Until its first greasing, a bearing housing needs its grease port closed against dust and hose water. The port is an M6 x 1 threaded hole, 8.5 mm deep to the bearing's ring, in a cylindrical outer surface of 34.5 mm radius. The closure is taken out by hand, without tools, and a grease nipple takes its place. There is no load beyond the turning of fingers, and the temperature is -15 to 80 °C. One goes with each of 50,000 housings a year.

Soft polyethylene gives way to the iron thread and seals along it, and injection moulding forms head and thread in one shot. The stem has to do the sealing: a flat head on a 34.5 mm radius touches only along its middle and stands 0.44 mm clear at the sides. But an M6 thread at its nominal size has up to 0.15 mm of play in the tapped hole, and water could creep round its turns if they ran up to the head. So the top turn is left out, and the stem is plain, 6 mm across, for 1 mm under the head: there the iron presses its own thread and leaves no channel. The model draws the thread as a cylinder over its crests, which is 6 mm across too, so the program names the plain length and says where the thread begins and ends.

The head is 11 mm across and 1.5 mm thick, standing proud where fingers can turn it. The stem is 5 mm long, four turns of thread below the plain millimetre, and stops well short of the ring.

A 3 mm bore makes the stem's wall 1.5 mm over the thread's crests, the same as the head, and 0.9 mm under its roots. The plain millimetre, where the bore is narrowest, is 1.6 mm thick. That is little more than the head, so at most a faint sink shows on the head above the stem, where it harms nothing. The bore widens slightly toward its open end to leave the core. Two slides form the thread, which saves unscrewing the part from the mould. Resistance to loosening at 80 °C is to be tested, and so is the ease of turning by hand, which is hardest in the last turn, where the iron presses its thread.

CAD program (OpenSCAD, mm):

```openscad
// Port plug. A flat head that stands proud of the housing for the fingers, on a hollow stem with a moulded thread.

$fn = 96;

PORT_D = 6;
PLUG_D = 11;
PLUG_T = 1.5;
PLUG_EDGE_R = 0.4;
PLUG_DRAFT = 0.1;
STEM_L = 5;
PLAIN_L = 1;  // under the head the stem has no thread: the iron presses its own there, and that seals
STEM_BORE = 3;

head = PLUG_D / 2;
stem = PORT_D / 2;
bore = STEM_BORE / 2;

// Arc of radius r that rounds corner p, on the way from point a to point b
function fillet(a, p, b, r) =
    let (
        u = (a - p) / norm(a - p),
        v = (b - p) / norm(b - p),
        half = acos(u * v) / 2,
        centre = p + (u + v) / norm(u + v) * r / sin(half),
        from = p + u * r / tan(half) - centre,
        to = p + v * r / tan(half) - centre,
        start = atan2(from[1], from[0]),
        sweep = sign(cross(from, to)) * (180 - 2 * half),
        steps = $fn / 4
    )
    [for (i = [0 : steps]) centre + r * [cos(start + sweep * i / steps), sin(start + sweep * i / steps)]];

module plug() {
    rotate_extrude()
        polygon(concat(
            [[0, 0]],
            fillet([0, 0], [bore - PLUG_DRAFT, 0], [bore, -STEM_L], PLUG_EDGE_R),
            // The M6 x 1 thread, drawn as a cylinder over its crests, runs from -STEM_L to -PLAIN_L
            [[bore, -STEM_L], [stem, -STEM_L], [stem, -PLAIN_L], [stem, 0], [head, 0]],
            fillet([head, 0], [head - PLUG_DRAFT, PLUG_T], [0, PLUG_T], PLUG_EDGE_R),
            [[0, PLUG_T]]
        ));
}

plug();
```
